A thin white ASA nose shell has to be screwed to an aluminium beam behind it, but its side walls have nothing to take a screw. Design the fixing point, one each side, 400 a year.

Datum is an M3 thread in the beam's front face; the beam wall there is 3 mm thick. The shell's outer side face passes 4.7 mm inboard of the thread's axis and leans 1.5° outward toward the top. About 7 mm above the axis the wall bends sharply outward. The shell's rear edge must stand 3.5 mm off the beam, where a foam gasket, 5 mm thick when free, then seals it.

The shell weighs under 0.5 kg, so at a 3 g landing each point sees less than 10 N, plus the push of the foam. It is outdoors, hosed daily, and the screw is undone for service.

The piece is a small block bonded to the shell's side, with an M3 clearance hole running to the beam. I sinter it in PA12 and leave it white: at 400 a year, a few fit between larger parts in each build.

It is 12 mm deep and its back stands on the beam itself, 3.5 mm behind the shell's edge. The screw therefore clamps solid nylon, and the gasket's squeeze is set by where the ear is bonded. The remaining 8.5 mm by 12 mm, about 100 mm², is glued to the wall. The foam pushes on some 200 mm of the shell's 2.5 mm edge a side, at about 0.06 MPa: 30 N. With the landing's 10 N that is 0.4 MPa on the glue, which is little for a structural adhesive.

Height is 12 mm, which just fits below the bend. The outer end is rounded about the 3.4 mm hole. The block is the same above and below its axis, so one shape serves both sides, tilted 1.5° to lie flat on the wall. An M3 x 16 screw reaches through the beam's 3 mm.

The part in CadQuery (millimetres):

```python
"""Nose ear, drawn upright, before its 1.5 degree tilt, with x pointing away from the shell.

The origin is on the thread's axis at the ear's mid-depth; the beam's front face is at y = 6."""

import math
import cadquery as cq


def tan(angle):
    return math.tan(math.radians(angle))


CLEAR = {3: 3.4, 4: 4.5, 5: 5.5, 6: 6.6, 8: 9}
DRAFT = 1.5
NOSE_HALF = 131
NOSE_CHIN = 588
NOSE_EAR_X, NOSE_EAR_Z, NOSE_EAR_T, NOSE_EAR_H = 138, 675, 12, 12


def nose_side(z):
    return NOSE_HALF + (z - NOSE_CHIN) * tan(DRAFT)


wall, r = nose_side(NOSE_EAR_Z) - NOSE_EAR_X, NOSE_EAR_H / 2
ear = (
    cq.Workplane("XY", origin=(wall, 0, 0))
    .box(r - wall, NOSE_EAR_T, NOSE_EAR_H, centered=(False, True, True))
    .edges("|Y and >X")
    .fillet(r - 0.5)
    .faces(">Y")
    .workplane(origin=(0, 0, 0))
    .hole(CLEAR[3])
)

result = ear
```
